This is the lower deck of a folding six-rotor drone's hub; 300 a year. Datum: hub centre, x forward.

- Six hinge brackets, 25 wide, stand on it at 30, 90, 150 degrees and so on. Each has M2.5 threads 86 and 107.2 out along its centre line, 10.35 either side of it, and pulls outward with 226 N.
- Six upright walls, 1.2 thick, centred 86 out at 0, 60 degrees and so on; each has two 7 mm tabs, 26 either side of its middle, 1.4 deep.
- Battery posts below: M2.5 at x ±54.6 and ±62.4, y ±43.75.
- Leg sockets below: M3 at x ±9.5, y ±56.65 and ±75.65; 22 N m each, shared with a brace to the upper deck.
- Boards: M3 squares of 30.5 and 45.
- Battery leads with a 30 mm plug pass through.
- Three 3 mm motor leads hang under each hinge; a folding sleeve sweeps past just outboard.
- A latch horn, 5 wide, comes down through this deck on each hinge's centre line. Its curved end goes in from above, 96.6 to 104.4 out; when pressed, the horn swings out to 107.4.
- Light and electrically insulating.

The hinges load this deck mostly in its own plane, so a thin flat sheet will do. I rout it from 1.5 mm phenolic laminate, which is light and insulates the boards.

The outline is a hexagon 178 mm across its flats, with a 25 mm tab under each hinge. A 10 mm radius blends each tab into the hexagon, so the 226 N pull meets no sharp corner.

Under each hinge is a notch 14 mm wide for the latch horn and the motor leads, which have 4.5 mm on either side of the horn. It runs out through the end of the tab, so the folding sleeve has no edge to pinch a lead against. Its upper edge has a 0.5 mm chamfer, because the leads lie on it.

Two 36 mm holes, fore and aft, pass the battery plug. Four of 22 mm and one of 24 mm give more ways for wires and air. The wall slots are 1.35 mm wide, which leaves 0.15 mm of play.

The model, in build123d:

```python
"""Bottom plate."""

from math import atan2, cos, degrees, hypot, radians, sin
from build123d import *

SHEET = 1.5
M25_CLEAR = 2.7
M3_CLEAR = 3.2
ARM_ANGLES = [30 + 60 * i for i in range(6)]
PIVOT_R = 118.5
HUB_Z = 369.5  # top of the bottom plate
BELLY_Z = HUB_Z - SHEET
PLATE_APOTHEM, PLATE_BLEND, PLATE_CORNER = 89, 10, 2
WALL_APOTHEM = 86
WALL_T = 1.2
WALL_TAB_AT = 26
WALL_TAB_L = 7
WALL_SLOT_W = WALL_T + 0.15
BOARD_SQUARES = (30.5, 45)  # M3 patterns of flight controllers and power boards
DECK_HOLE_D = 24
LEAD_HOLE_D, BELLY_HOLE_D, BELLY_HOLE_AT = 36, 22, 50  # ways for the battery lead and cooling air
NOTCH_W, NOTCH_BACK, NOTCH_CHAMFER = 14, -27, 0.5  # under each hinge, in its coordinates: room for the latch horn, the motor leads and their slack
BRACKET_W = 25
CHEEK_GAP = 16.4
POST_W = 6
FRONT_POST_X, REAR_POST_X = -11.3, -32.5
NOSE_X = FRONT_POST_X + POST_W / 2  # the plates' corner tabs end here too
BRACKET_SCREW_Y = (BRACKET_W + CHEEK_GAP) / 4
BAY_W = 83
TRAY_POST_X = 58.5
TRAY_POST_T = 4.5
TRAY_POST_SCREW = 3.9
TRAY_POST_Y = (BAY_W + TRAY_POST_T) / 2
LEG_LEAN = 20
SKID_Y = 195
CAP_BAND_R = 14
SKID_Z = CAP_BAND_R
LEG_REACH = (BELLY_Z - SKID_Z) / cos(radians(LEG_LEAN))  # skid's axis to the bottom plate
LEG_ROOT_Y = SKID_Y - LEG_REACH * sin(radians(LEG_LEAN))
SOCKET_SCREW_X = 9.5
SOCKET_SCREW_YS = (-9.5, 9.5)


def polar(r, angle, about=(0, 0)):
    return about[0] + r * cos(radians(angle)), about[1] + r * sin(radians(angle))


def turned(point, angle, about=(0, 0)):
    dx, dy = point[0] - about[0], point[1] - about[1]
    return polar(hypot(dx, dy), degrees(atan2(dy, dx)) + angle, about)


def mirrored(*points):
    return [(x, side * y) for x, y in points for side in (1, -1)]


def corners(sketch, points):
    return [sketch.vertices().sort_by_distance((*p, 0))[0] for p in points]


BRACKET_SCREWS = mirrored((FRONT_POST_X, BRACKET_SCREW_Y), (REAR_POST_X, BRACKET_SCREW_Y))
HUB_SCREWS = [turned((PIVOT_R + x, y), a) for a in ARM_ANGLES for x, y in BRACKET_SCREWS]
POSTS = mirrored((TRAY_POST_X, TRAY_POST_Y), (-TRAY_POST_X, TRAY_POST_Y))
POST_SCREWS = [(x + side * TRAY_POST_SCREW, y) for x, y in POSTS for side in (1, -1)]
SOCKET_SCREWS = [(side * SOCKET_SCREW_X, y) for y in SOCKET_SCREW_YS for side in (1, -1)]
LEG_SCREWS = [turned((x, LEG_ROOT_Y + y), a) for a in (0, 180) for x, y in SOCKET_SCREWS]


def hub_blank():
    """What both hub plates share: outline, wall slots and the brackets' screw holes."""
    tab_end = PIVOT_R + NOSE_X
    tab_root = (PLATE_APOTHEM - BRACKET_W / 2 * sin(radians(30))) / cos(radians(30))
    roots = [turned(p, a) for a in ARM_ANGLES for p in mirrored((tab_root, BRACKET_W / 2))]
    ends = [turned(p, a) for a in ARM_ANGLES for p in mirrored((tab_end, BRACKET_W / 2))]
    with BuildSketch(mode=Mode.PRIVATE) as blank:
        RegularPolygon(PLATE_APOTHEM, 6, major_radius=False, rotation=30)
        with PolarLocations(tab_end / 2, 6, start_angle=30):
            Rectangle(tab_end, BRACKET_W)
        fillet(corners(blank, roots), PLATE_BLEND)
        fillet(corners(blank, ends), PLATE_CORNER)
        with PolarLocations(WALL_APOTHEM, 6), Locations(*mirrored((0, WALL_TAB_AT))):
            SlotCenterToCenter(WALL_TAB_L, WALL_SLOT_W, rotation=90, mode=Mode.SUBTRACT)
        with Locations(*HUB_SCREWS):
            Circle(M25_CLEAR / 2, mode=Mode.SUBTRACT)
        for pitch in BOARD_SQUARES:
            with GridLocations(pitch, pitch, 2, 2):
                Circle(M3_CLEAR / 2, mode=Mode.SUBTRACT)
    return blank.sketch


def lead_notches():
    """One under each hinge, open toward its arm, so that the folding collar has no edge to close on."""
    with BuildSketch(mode=Mode.PRIVATE) as notches:
        with PolarLocations(PIVOT_R, 6, start_angle=30):
            SlotOverall(-2 * NOTCH_BACK, NOTCH_W)
    return notches.sketch


with BuildPart() as plate:
    with BuildSketch():
        add(hub_blank())
        add(lead_notches(), mode=Mode.SUBTRACT)
        with PolarLocations(BELLY_HOLE_AT, 6):
            Circle(BELLY_HOLE_D / 2, mode=Mode.SUBTRACT)
        with PolarLocations(BELLY_HOLE_AT, 2):
            Circle(LEAD_HOLE_D / 2, mode=Mode.SUBTRACT)
        Circle(DECK_HOLE_D / 2, mode=Mode.SUBTRACT)
        with Locations(*POST_SCREWS):
            Circle(M25_CLEAR / 2, mode=Mode.SUBTRACT)
        with Locations(*LEG_SCREWS):
            Circle(M3_CLEAR / 2, mode=Mode.SUBTRACT)
    extrude(amount=SHEET)
    with BuildSketch(Plane.XY.offset(SHEET - NOTCH_CHAMFER)):
        add(lead_notches())
    extrude(amount=SHEET, taper=-45, mode=Mode.SUBTRACT)

result = plate.part
```
